Job: keep a generator's stator dry while its magnets turn outside in drinking water at 16 bar. z is from the pod's gimbal centre, towards the rotor.

Behind is a nacelle, 46 mm outside and 31 mm bore, with its face at z = 49. Three M3 screws at radius 19.3, 120° apart, clamp the cup to it; their heads are 5.7 mm wide and 1.65 high.

The stator enters from the back: 27.9 mm outside, 10 mm bore, z = 54.5 to 65.5, with a 1 mm terminal disc behind it. A 16 mm plug receptacle is soldered to the disc and centred on the cup by a 10 mm recess, from z = 53.5 back to 51.9. Resin then fills the space.

Outside turn a magnet ring, 32.6 mm bore, z = 56 to 64; a skirt of 47 mm bore that starts at z = 51; and the rotor's floor at z = 68. End float is 0.25 mm each way.

The cup also carries the rotor's fixed pin: a 10 mm long M4 stud with a 5.96 × 1.5 mm pilot, its collar seated at z = 67. The pin sees a 30 N pull. Generator torque peaks at 30 mN m. 80 a year.

A metal can would carry eddy currents between magnets and stator, so the cup is PPSU, which also suits drinking water.

The wall is 1.5 mm on a 31 mm outside, which leaves 0.8 mm of water to the magnets. Even without the resin behind it, hoop stress is 1.6 × 15.5 / 1.5 = 17 MPa. The floor is 1.5 mm too, but it needs the resin: bare, between wall and boss, it would bend at 6 × 1.6 × (14² − 4.95²) / (8 × 1.5²) = 91 MPa, above PPSU's yield of about 70. So the resin must fill the space down to the floor without voids, and no cup goes under pressure before it is potted.

A 9.9 mm boss runs from the floor through the stator's bore and takes the pin's thread. The hole stops 2.6 mm short of the boss's end, so water has no path along the thread. A 6 mm counterbore centres the pin. It is cut in the same chucking as the outside, to keep rotor and cup concentric; the pocket is then milled round the boss.

The flange is 46 mm across and 4 thick. Screw heads on it end at z = 54.65, 1.35 mm short of the magnets, and the skirt overlaps it with a 0.5 mm gap.

The part in FreeCAD (millimetres):

```python
"""Stator cup."""

import FreeCAD as App
import Part
from FreeCAD import Vector

LEAD_IN = 0.5
TAP_CLEAR = 3.2
M4 = 4
M4_PITCH = 0.7
NECK_SCREW_R = 19.3
SINTERED_SLIP = 0.15
NACELLE_R, NACELLE_END, NACELLE_BORE_R = 23, 49, 15.5
CUP_R, CUP_BORE_R, CUP_PILOT, CUP_FLANGE_END, CUP_FLOOR, CUP_END = 15.5, 14, 47, 53, 65.5, 67
STATOR_BORE_R = 5
STATOR_SEAT_R = STATOR_BORE_R - 0.05
BOSS_END = 52
STUD_D = M4
STUD_PITCH = M4_PITCH
STUD_TAPPED = 11.2
STUD_DRILLED = 12.4
STUD_PILOT_D = 6
STUD_PILOT = 1.5


def half_section(*points):
    """The face to revolve, through (r, z)."""
    return Part.Face(Part.makePolygon([Vector(r, 0, z) for r, z in points + points[:1]]))


def rims(part, *places):
    """The round edges at these (r, z)."""
    return [e for e in part.Edges if isinstance(e.Curve, Part.Circle)
            and any(abs(e.Curve.Radius - r) < 0.01 and (e.Curve.Center - Vector(0, 0, z)).Length < 0.01 for r, z in places)]


def hole(radius, depth, top):
    """A cylinder to cut, going down from top."""
    return Part.makeCylinder(radius, depth, top, Vector(0, 0, -1))


pilot = NACELLE_BORE_R - SINTERED_SLIP
part = half_section((CUP_BORE_R, CUP_PILOT), (pilot, CUP_PILOT), (pilot, NACELLE_END), (NACELLE_R, NACELLE_END), (NACELLE_R, CUP_FLANGE_END),
                    (CUP_R, CUP_FLANGE_END), (CUP_R, CUP_END), (0, CUP_END), (0, BOSS_END), (STATOR_SEAT_R, BOSS_END),
                    (STATOR_SEAT_R, CUP_FLOOR), (CUP_BORE_R, CUP_FLOOR)).revolve(Vector(0, 0, 0), Vector(0, 0, 1), 360)
part = part.makeChamfer(LEAD_IN, rims(part, (CUP_R, CUP_END)))
part = part.makeChamfer(0.3, rims(part, (NACELLE_R, CUP_FLANGE_END), (pilot, CUP_PILOT), (CUP_BORE_R, CUP_PILOT)))

top = Vector(0, 0, CUP_END)
part = part.cut(hole(STUD_PILOT_D / 2, STUD_PILOT + LEAD_IN, top))
part = part.cut(hole(STUD_D / 2, STUD_TAPPED, top))
part = part.cut(hole((STUD_D - STUD_PITCH) / 2, STUD_DRILLED, top))

for angle in (90, 210, 330):
    place = App.Rotation(Vector(0, 0, 1), angle).multVec(Vector(NECK_SCREW_R, 0, CUP_FLANGE_END))
    part = part.cut(hole(TAP_CLEAR / 2, CUP_FLANGE_END - NACELLE_END, place))

result = part.removeSplitter()
Part.show(result)
```
